The electronics at the end of a robot joint need a dust-tight cover that a technician can take off on site; 60 a year. Datum: the tops of three M3 threaded posts and the joint's axis, x towards the joint's side port, in mm. The posts stand at radius 61, at 60°, 180° and 300°. The housing's rim, 150 across with a 4 wall, slants by 12°: it crosses the axis 20.5 below the datum and is highest on the port side. A foam gasket 3 thick and 3.5 wide lies on it and should be squeezed to 2. Tied wires inside reach 3.5 above the datum at radius 25. The cover is in plain view, and people work beside the arm.

The cover follows the slanted rim, so it is a cup with one deep side: its skirt is about 32 mm longer opposite the port. Once it is off, the electronics are open from that side as well as from above.

The wall is 2.5 mm and the outside 150 mm, like the housing. The top lies 8.4 mm above the posts, which clears the tied wires, and its edge has an 11.5 mm radius because people work close by. A bead runs round the rim and stiffens it; it stands 0.8 mm proud at the port and 1.6 mm opposite.

Three 11 mm bosses rest on the posts. They set the gasket's gap at 2 mm however hard the screws are turned. Pockets of 7.6 mm sink the screw heads below the surface.

A slanted rim, hanging bosses and a yearly need of 60 don't justify a mould, so the lid is printed in nylon powder and painted.

CAD program (FreeCAD, mm):

```python
"""Lid large. z = 0 is the joint's output face; the brief's datum, the tops of the posts, lies at z = 174.1."""

import math
import FreeCAD as App
import Part
from FreeCAD import Vector

RIM_SLANT = 12
LID_WALL = 2.5
GASKET_GAP = 2
POST_ANGLES = (60, 180, 300)
BOSS_Z = 37.1
LID_Z = 45.5

r = 75
port_z = 92
shield_z = 137
post_r = 61
CLEAR = {3: 3.4}
UP = Vector(0, 0, 1)


def corners(points):
    """Each corner of an outline as one point or three (an arc). A point's third number is its radius."""
    out = []
    for before, p, after in zip([points[-1], *points], points, [*points[1:], points[0]]):
        here = Vector(p[0], 0, p[1])
        if len(p) > 2:
            size = p[2]
            a, b = ((Vector(q[0], 0, q[1]) - here).normalize() for q in (before, after))
            half = a.getAngle(b) / 2
            out.append([here + a * (size / math.tan(half)),
                        here + (a + b).normalize() * (size / math.sin(half) - size),
                        here + b * (size / math.tan(half))])
        else:
            out.append([here])
    return out


def turned(section):
    """A section in (radius, height), revolved."""
    turns = corners(section)
    edges = []
    for turn, following in zip(turns, [*turns[1:], turns[0]]):
        if len(turn) == 3:
            edges.append(Part.Arc(*turn).toShape())
        edges.append(Part.LineSegment(turn[-1], following[0]).toShape())
    return Part.Face(Part.Wire(edges)).revolve(Vector(0, 0, 0), UP, 360)


def rod(d, length, at):
    return Part.makeCylinder(d / 2, length, at)


def polar(radius, angle, z=0):
    return Vector(radius * math.cos(math.radians(angle)), radius * math.sin(math.radians(angle)), z)


top, seat, edge = shield_z + LID_Z, shield_z + BOSS_Z, r / 6.5
slant = math.radians(RIM_SLANT)
rim = App.Placement(Vector(0, 0, port_z + r + 2.5 - r * math.tan(slant)), App.Rotation(Vector(0, 1, 0), -RIM_SLANT))
rim = rim * App.Placement(Vector(0, 0, GASKET_GAP), App.Rotation())

ellipse = Part.Ellipse(rim.multVec(Vector((r + 1.2) / math.cos(slant), 0, 0)),
                       rim.multVec(Vector(0, r + 1.2, 0)),
                       rim.Base)
bead = Part.Face(Part.Wire([ellipse.toShape()])).extrude(UP * 3.5)

above_rim = Part.makeBox(4 * r, 4 * r, 2 * r, Vector(-2 * r, -2 * r, 0))
above_rim.Placement = rim

part = turned([(0, port_z), (r, port_z), (r, top - 1, edge), (r / 3, top, 5 * r), (0, top)])
part = part.common(above_rim)
part = part.fuse(bead).removeSplitter()
part = part.cut(turned([(0, port_z), (r - LID_WALL, port_z), (r - LID_WALL, top - 1 - LID_WALL, edge - LID_WALL), (r / 3, top - LID_WALL), (0, top - LID_WALL)]))
for a in POST_ANGLES:
    part = part.fuse(rod(11, top - seat - 2, polar(post_r, a, seat))).removeSplitter()
    part = part.cut(rod(7.6, 10, polar(post_r, a, seat + 3)))
    part = part.cut(rod(CLEAR[3], 3, polar(post_r, a, seat)))

result = part
Part.show(result)
```
